Above the rear door of an equipment cabinet, something must close the gap between door and work surface and hold the two side walls apart.

1. The side walls end in rear flanges whose inner edges are 590 mm apart. The part is welded between them, flush with their outer face.
2. The door opening ends at height 735 mm. The work surface's rear edge is turned down, 1.5 mm thick and flush with the side walls' outer face, and ends at 765 mm.
3. The work surface's rear edge rests on the part. A column stands above it, and up to 500 N may come down, spread over the length.
4. Up to 50 mm of depth is free behind the outer face.
5. Indoor use, 150 a year.

The gap is 30 mm high and 590 mm long, so the part is a flat bar of S235, 30 mm high, 5 mm thick and sawn to 590 mm. It fills the gap and forms the head of the door opening. Its top is a level seat for the work surface's edge, so nothing pushes it inward.

The bar is checked as a beam on its two welded ends. The 500 N gives 500 x 590/8 = 37 N·m. On 5 x 30²/6 = 750 mm³ this makes 49 MPa, where S235 bears 235 MPa, with a sag of 0.6 mm, and the bar would buckle sideways only at over ten times the load. Need 3 is met.

An angle of 1.5 mm DC01 with a 20 mm upper leg would be lighter, but it also gives way sideways under such a load, so the 37 N·m would make about 143 MPa at the lower edge, a sag of 1.4 mm and as much inward. The shoulder of its bend slopes by 30° where the work surface's edge meets it, so the load also pushes the angle inward with up to 500 x tan 30° = 290 N, which adds to all three. So the angle would miss need 3: DC01 is sure to bear only 140 MPa, and the work surface's 1.5 mm edge could slip off the shoulder. A 40 mm upper leg would not be enough, as load and push together still make about 142 MPa. A flat strip of the 1.5 mm sheet would be as high, but would give the work surface only a 1.5 mm edge to stand on and could buckle sideways.

There are no holes. The piece is welded to both side walls and powder coated with the cabinet.

CAD program (build123d, mm):

```python
"""Rear header."""

from build123d import *

HALF, DEPTH = 325, 550
CABINET_TOP = 765
REAR_FLANGE = 30
JAMB = HALF - REAR_FLANGE
HEADER_Z = 735
HEADER_T = 5  # S235 flat bar; the work surface's edge stands on its top


with BuildPart() as header:
    with Locations((0, DEPTH - HEADER_T / 2, (HEADER_Z + CABINET_TOP) / 2)):
        Box(2 * JAMB, HEADER_T, CABINET_TOP - HEADER_Z)

result = header.part
```
